We need the hinge pin for a foot pedal that switches a set of welding rollers. The pedal is a sheet-steel tray with a treadle over it, and the treadle swings by 4° at each press.

Measured from the pedal's middle, the tray's two ears have their outer faces at ±31.8 mm and the treadle's ears at ±33.5 mm. All four are 1.2 mm thick and have 3.2 mm holes in line. The space between them is free along the hinge line, and both outsides are open.

The worst load comes when someone stands on the treadle with 1,000 N, 52.5 mm in front of the hinge. A stop 81 mm in front takes most of it, and 1,000 × 28.5 / 81 = 350 N reaches the pin, half at each side. The pedal lies on a dusty shop floor and must come apart for repair. Yearly need: 1,000.

One pin right through keeps both sides of the hinge in line, which two short ones would not. It is 3 mm in diameter and turns freely in the 3.2 mm holes.

The load bends it between tray and treadle. From the middle of one ear to the middle of the next is 1.7 mm, so each side sees 175 × 1.7 = 298 N mm. On a 3 mm section that is 298 / 2.65 = 112 MPa, well within what drawn 11SMnPb30 bears. This steel also cuts cleanly on an automatic lathe, and bright bar already has the diameter, so only the ends are turned. The pin is blackened.

A groove near each end, 2.3 mm in diameter and 0.7 wide, takes a standard clip that comes off for repair. The grooves start 33.85 mm from the middle, 0.35 outside the treadle, so the clips don't pinch it and the thin section carries no bending. Both ends have a 0.3 mm chamfer to find the holes. The length is 71.7 mm.

CAD program (CadQuery, mm):

```python
"""Pedal pin."""

import cadquery as cq

PEDAL_W = 67
PEDAL_PIN_D = 3
PIN_GROOVE_AT = PEDAL_W / 2 + 0.35
PIN_GROOVE_D = 2.3
PIN_GROOVE_W = 0.7
PEDAL_PIN_END = PIN_GROOVE_AT + 2
PEDAL_PIN_EDGE = 0.3

piece = (
    cq.Workplane("XY")
    .circle(PEDAL_PIN_D / 2)
    .extrude(PEDAL_PIN_END, both=True)
    .faces("<Z or >Z")
    .edges()
    .chamfer(PEDAL_PIN_EDGE)
)

groove = (
    cq.Workplane("XY", origin=(0, 0, PIN_GROOVE_AT))
    .circle(PEDAL_PIN_D)
    .circle(PIN_GROOVE_D / 2)
    .extrude(PIN_GROOVE_W)
)

result = piece.cut(groove).cut(groove.mirror("XY"))
```
